An identification plate has to hang from the frame of a glass capillary coil, and this is the link that holds it. There are two per column, 40,000 a year.

Work in the radial plane, from the coil's axis and the bench. The frame offers a hoop of 1.4 mm stainless wire at radius 91.4 mm, centred 7 mm up. The plate is 0.5 mm aluminium and lies flat, close to the bench. It has a 5 mm hole centred at radius 77.7 mm, and its outer edge crosses your plane at 86.8 mm. It must stay loose enough to tip 15°, and it can't come off.

A glass strand runs overhead near radius 89 mm, with its underside 7.3 mm up. Neither your part nor any cut edge may touch it. The nearest frame leg is 5.5 mm to one side of your centre line. Someone may lift the whole 27 g column by the plate. Expect 350 °C in the oven. Nothing may reach below the bench line.

A closed loop can't let go of the plate, so the link is a strip folded round the plate's edge and welded shut. Soft stainless 304, 3 mm wide and 0.3 mm thick, folds easily, stands the oven and welds to the hoop. If the column hangs freely from the plate, its weight bends the strip at most as a 13 mm arm: 0.27 × 13 / 0.045 = 78 MPa. Held out level by the plate, the column bends it more, and that needs a test.

The lower run lies on the bench under the plate. The strip turns up through the hole 1 mm outward of its centre, then slopes back up to the hoop. That leaves the plate room to tip about 18°.

Both ends lap under the hoop, so one weld fixes them and the wire keeps their edges from the glass. The top of the strip is 6.3 mm up, 1 mm below the strand.

It is cut from strip of its own width, formed as an open hook and tumbled. The long leg stays upright until it is through the plate. Inside bend radii are 0.6 mm, twice the thickness.

The part in build123d (millimetres):

```python
"""Strap."""

from math import hypot
from build123d import *

COIL_R = 90
WIRE_D = 1.4
RING_D, RING_Z = WIRE_D, 7  # a hoop of the frame's wire, outside its legs and under the glass
TAG_TOP = 81  # its far edge, from the coil's axis
HOLE_PITCH = 56
HOLE_EDGE = 8.5
STRAP_W = 3
STRAP_T, STRAP_BEND_R = 0.3, 0.6
NOSE_OUT, NOSE_H = 1, 2.8  # the fold in the tag's hole: from the hole's middle, and its height
STRAP_LAP = 3  # both ends lie under the ring, which keeps the glass off them
HOLE_Y = TAG_TOP - HOLE_EDGE
RING_R = COIL_R + (WIRE_D + RING_D) / 2


def strap_corners(shut=True):
    """The middle of the strip, as (from the coil's axis, height). It comes with its long leg upright, and is folded shut over the tag."""
    nose, back = hypot(HOLE_PITCH / 2, HOLE_Y) + NOSE_OUT, RING_R + STRAP_LAP / 2
    floor, roof = STRAP_T / 2, RING_Z - (RING_D + STRAP_T) / 2
    hook = [(back - STRAP_LAP, roof - STRAP_T), (back, roof - STRAP_T), (back, floor), (nose, floor)]
    leg = [(nose, NOSE_H), (back - STRAP_LAP - STRAP_BEND_R, roof), (back, roof)]
    if shut:
        return hook + leg
    return [*hook, (nose, NOSE_H + strap_line(hook + leg).length - strap_line(hook + leg[:1]).length)]


def strap_line(corners):
    return (Plane.XZ * FilletPolyline(*corners, radius=STRAP_BEND_R + STRAP_T / 2)).wire()


shut = True

middle = strap_line(strap_corners(shut))
with BuildPart() as strap:
    for edge in middle.edges():
        with BuildSketch(Plane(edge @ 0, x_dir=(0, 1, 0), z_dir=edge % 0)):
            Rectangle(STRAP_W, STRAP_T)
        sweep(path=edge)

result = strap.part
```
